- Grips the flat underside of a cargo pallet and moves it at up to 0.3 m/s, in both directions.
- It sits on a steel core: rim 156 diameter and 56 wide, with a knurled rib in the middle, 164 diameter and 20 wide.
- The core's axis is 115 mm below the pallet's underside when the wheel is lowered, and would be 96 below it when raised. Lowered, the wheel must be clear; raised, it must press.
- Load: about 0.9 kN on each wheel from springs. Traction is 0.8 kN at the motor's peak, or 3.3 kN if one wheel has to do the work of four.
- Dry indoor hall, aluminium pallets, some dust.
- 96 a year.

The two axis heights set the diameter. At 200 mm the tread is 15 below the pallet when lowered, and would stand 4 above its underside when raised, so the rubber and the springs take up the rest. That leaves 22 mm of rubber on the rim and 18 over the rib, enough to give way under an uneven pallet.

Natural rubber grips well and resists tearing. It is moulded straight onto the core and bonds as it cures, so nothing can creep round. Even if one wheel pulls 3.3 kN, the bond sees 4.2 kN on 27,000 mm², or 0.15 MPa. The rubber also fills the knurl and wraps both sides of the rib, which holds it sideways.

The mould parts in the middle of the tread. Each half draws off along the axis. The tread has no draft that way, but only 21 mm of it runs straight in each half, and with release agent on the mould the rubber gives enough to slip out. The side walls lean in by 1 mm toward the tread, which leaves the rubber a little room to bulge. The tread's edges are rounded to 6 mm, since sharp ones would tear first.

The model, in CadQuery:

```python
"""Tyre. Vulcanised onto the blasted, primed and cemented core.

z runs along the axis, from the end of the core's hub that stands 40 out from the rim.
"""

import cadquery as cq

TYRE_D = 200
TYRE_W = 56
TYRE_START = 40
CORE_D = 156
CORE_RIB_D = 164
CORE_RIB_W = 20
RIB_START, RIB_END = (TYRE_START + (TYRE_W + s * CORE_RIB_W) / 2 for s in (-1, 1))
CORE_RIM = [(CORE_D, TYRE_START), (CORE_D, RIB_START), (CORE_RIB_D, RIB_START), (CORE_RIB_D, RIB_END), (CORE_D, RIB_END), (CORE_D, TYRE_START + TYRE_W)]

outline = [(TYRE_D / 2, TYRE_START + 1), (TYRE_D / 2, TYRE_START + TYRE_W - 1), *[(d / 2, z) for d, z in CORE_RIM[::-1]]]
section = cq.Sketch().polygon(outline + outline[:1]).vertices(">X").fillet(6).reset()

tyre = cq.Workplane("XZ").placeSketch(section).revolve(360, (0, 0, 0), (0, 1, 0))

result = tyre
```
